Each end of a small double-ended air piston needs its own sliding seal, 40,000 a year in all.

- Bore: 15 mm, hard-anodised aluminium.
- Groove in the piston: floor 10.2 mm diameter, 3.2 mm wide. The piston is 14.6 mm across beside it and has no joint, so the seal must go over that diameter.
- Pressure comes from the outer end only, 0.1 to 0.7 MPa; the inner side is vented.
- Speed up to 44 mm/s over an 18.6 mm stroke.
- The air is filtered but carries no oil; grease is applied once, at assembly.
- 0 to 60 °C.
- Friction counts: seals and gearing together may take only a tenth of the thrust, which is 88 N at 0.5 MPa.

Pressure from one side and a tight friction budget call for a lip seal. An O-ring would need squeeze all the time; a U-cup presses lightly at low pressure, and the air spreads its lips as pressure rises.

Free, the lips measure 9.6 mm inside and 15.6 mm outside. In place, 3.0 mm of rubber width is held in 2.4 mm, a 20% squeeze, enough to start sealing at 0.1 MPa. The heel is only 14.7 mm across at its back, so there it stands 0.15 mm off the bore and doesn't rub. It widens towards the lips and reaches the bore's 15 mm at 0.8 mm from the back, so at least the last 0.5 mm of its 1.3 mm height does rub and adds to the friction. Whether a piston's two seals and the gearing keep within their 8.8 N at 0.5 MPa is still to be measured. If they don't, the heel's sides must run straight up to where the lips part, 10.2 mm inside and 14.7 mm outside, and flare only from there. At 2.8 mm wide the seal has 0.4 mm of end play in its groove, which lets air reach the open side.

Nitrile stretches the 52% needed to pass over the piston. The seal is compression moulded, with the mould parted where the lips are trimmed.

The part in CadQuery (millimetres):

```python
"""Piston seal. A U-cup at its free size, heel on z = 0; pressure from above spreads its lips."""

import cadquery as cq

EDGE = 0.3  # broken edges and small lead-ins
BORE_D = 15
SEAL_GROOVE_D = 10.2
SEAL_W, SEAL_HEEL, SEAL_HEEL_D, SEAL_LIP, SEAL_LIP_AT, SEAL_SQUEEZE = 2.8, 1.3, 14.7, 0.9, 2.4, 0.3  # the lips are squeezed 20%

inner, outer = SEAL_GROOVE_D / 2 - SEAL_SQUEEZE, BORE_D / 2 + SEAL_SQUEEZE
middle = (inner + outer) / 2

seal = (
    cq.Workplane("XZ")
    .polyline([
        (SEAL_GROOVE_D / 2, 0), (SEAL_HEEL_D / 2, 0), (outer, SEAL_LIP_AT), (outer - EDGE, SEAL_W), (outer - SEAL_LIP, SEAL_W),
        (middle + EDGE / 2, SEAL_HEEL), (middle - EDGE, SEAL_HEEL), (inner + SEAL_LIP, SEAL_W), (inner + EDGE, SEAL_W), (inner, SEAL_LIP_AT),
    ])
    .close()
    .revolve(360, (0, 0, 0), (0, 1, 0))
)

result = seal
```
